The pool robot runs on an endless track each side, over two equal wheels with no tensioner. The rear wheel drives and the front one follows.

The wheels' axles are 265 mm apart, and their treads have a radius of 56.5 mm. Take the middle of the guide groove in the treads as datum. The groove is 3.1 mm deep, 5.8 mm wide at the top and 4.4 mm at its floor. Inboard of it each tread has 22 even pockets, 3.1 mm deep and 6.2 mm wide at the floor, from 2 to 20.5 mm from the datum. A wall stands 21 mm inboard, and a ledge hangs 65 mm above the axles.

The track pulls 48 N, and 120 N for two seconds in a jam. It must grip wet tile and plaster and survive sun, chlorine and sand. 60,000 a year.

A joint in the loop would be its weak point, so the track is moulded as a closed loop. TPU resists wear and stretches enough to do without a tensioner. It must be a polyether grade, black and UV-stabilised, as polyester TPU breaks down in warm pool water.

The band is 39 mm wide and 3.5 mm thick in the middle. In a jam, 120 N over about 129 mm² is only 0.9 MPa. The loop is moulded for axles 261 mm apart, so it sits on the wheels with a stretch of 8 mm in 888, or 0.9%.

Inside, a rib 3 mm high runs in the groove and keeps the track on. Beside it, 54 lugs carry the drive, so the pull doesn't depend on friction in wet sand. Stretched, their pitch is 896 / 54 = 16.6 mm, the same as the wheel's pockets at the band's middle layer.

Outside, 46 cleats 3 mm high bring the radius to 63 mm, 2 mm under the ledge. The mould parts along the guide rib.

The part in FreeCAD (millimetres):

```python
"""Track. About its middle, at its free length; it is stretched over two wheels, guided by the rib and driven by the lugs inside."""

import math
import FreeCAD as App
import Part
from FreeCAD import Vector

WHEELBASE = 265
AXLE_Y = WHEELBASE / 2
WHEEL_R = 56.5
TRACK_T, TRACK_RIB_H, TRACK_RIBS = 3.5, 3, 46
TRACK_W = 39
GUIDE_W, GUIDE_H = 4, 3  # rib inside the track
LUG_W = 6
TRACK_LUGS = 54
TRACK_SHORT = 2


def grown(points, by):
    """The convex, counterclockwise polygon moved outward; the third number is a corner's radius."""
    spots = [Vector(p[0], p[1], 0) for p in points]
    out = []
    for k, p in enumerate(points):
        a = (spots[k] - spots[k - 1]).normalize()
        b = (spots[(k + 1) % len(spots)] - spots[k]).normalize()
        moved = spots[k] + Vector(a.y + b.y, -a.x - b.x, 0) * (by / (1 + a.dot(b)))
        out.append((moved.x, moved.y, p[2] + by if p[2] else 0))
    return out


def outline(points, x):
    """A closed wire in y and z through the corners, each rounded by its third number."""
    spots, corners = [Vector(x, p[0], p[1]) for p in points], []
    for k, p in enumerate(points):
        a = (spots[k - 1] - spots[k]).normalize()
        b = (spots[(k + 1) % len(spots)] - spots[k]).normalize()
        radius, half = p[2], a.getAngle(b) / 2
        if radius:
            leg = radius / math.tan(half)
            middle = (a + b).normalize() * (radius / math.sin(half) - radius)
            corners.append([spots[k] + a * leg, spots[k] + middle, spots[k] + b * leg])
        else:
            corners.append([spots[k]])
    edges = []
    for this, following in zip(corners, corners[1:] + corners[:1]):
        if len(this) == 3:
            edges.append(Part.Arc(*this).toShape())
        edges.append(Part.makeLine(this[-1], following[0]))
    return Part.Wire(edges)


def prism(points, start, end, draft):
    """The outline at start, drawn along x to end; it narrows on the way by the draft."""
    narrowed = grown(points, -abs(end - start) * math.tan(math.radians(draft)))
    return Part.makeLoft([outline(points, start), outline(narrowed, end)], True, True)


def stadium(r, x):
    y = AXLE_Y - TRACK_SHORT
    ends = [Part.Arc(Vector(x, s * y, -s * r), Vector(x, s * (y + r), 0), Vector(x, s * y, s * r)).toShape() for s in (1, -1)]
    return Part.Wire([
        ends[0],
        Part.makeLine(Vector(x, y, r), Vector(x, -y, r)),
        ends[1],
        Part.makeLine(Vector(x, -y, -r), Vector(x, y, -r)),
    ])


def round_track(count, r, start):
    """Even places along the track at that radius, with z outward; start is the run from the top of the front wheel to the first."""
    y, places = AXLE_Y - TRACK_SHORT, []
    half_lap = 2 * y + math.pi * r
    half_turn = App.Placement(Vector(0, 0, 0), App.Rotation(Vector(1, 0, 0), 180))
    for k in range(count // 2):
        run = (start + 2 * k * half_lap / count) % half_lap
        on_straight = min(run, 2 * y)
        turn = App.Rotation(Vector(1, 0, 0), math.degrees((run - on_straight) / r))
        place = App.Placement(Vector(0, y - on_straight, 0), turn) * App.Placement(Vector(0, 0, r), App.Rotation())
        places += [place, half_turn * place]
    return places


CLEATS = round_track(TRACK_RIBS, WHEEL_R + TRACK_T, 4)


def band(rows):
    """A solid stadium through rows of (x, radius)."""
    return Part.makeLoft([stadium(r, x) for x, r in rows], True, True)


half, r, fall = TRACK_W / 2, WHEEL_R + TRACK_T, 0.2
guide = [(-GUIDE_W / 2 - 0.5, WHEEL_R), (-GUIDE_W / 2 + 0.2, WHEEL_R - GUIDE_H), (GUIDE_W / 2 - 0.2, WHEEL_R - GUIDE_H), (GUIDE_W / 2 + 0.5, WHEEL_R)]
section = [(-3.2, -0.6, 0), (3.2, -0.6, 0), (1.5, TRACK_RIB_H, 1), (-1.5, TRACK_RIB_H, 1)]
cleat = prism(section, 0, half - 0.3, 0.55).fuse(prism(section, 0, 0.3 - half, 0.55))
pitch_r, tip = WHEEL_R + TRACK_T / 2, 0.05 - TRACK_T / 2 - GUIDE_H
lug_section = [(-LUG_W / 2 - 0.3, -1, 0), (-LUG_W / 2 + 0.6, tip, 0), (LUG_W / 2 - 0.6, tip, 0), (LUG_W / 2 + 0.3, -1, 0)]
lug = prism(lug_section, -1, 2 - half, 0.55)

track = band([(-half, r - fall), (0, r), (half, r - fall)])
track = track.multiFuse([cleat.transformed(place.toMatrix()) for place in CLEATS])
track = track.cut(band([(-half - 1, WHEEL_R + fall), *guide, (half + 1, WHEEL_R + fall)]))
track = track.multiFuse([lug.transformed(place.toMatrix()) for place in round_track(TRACK_LUGS, pitch_r, -math.pi * pitch_r / 2)])

result = track.removeSplitter()
Part.show(result)
```
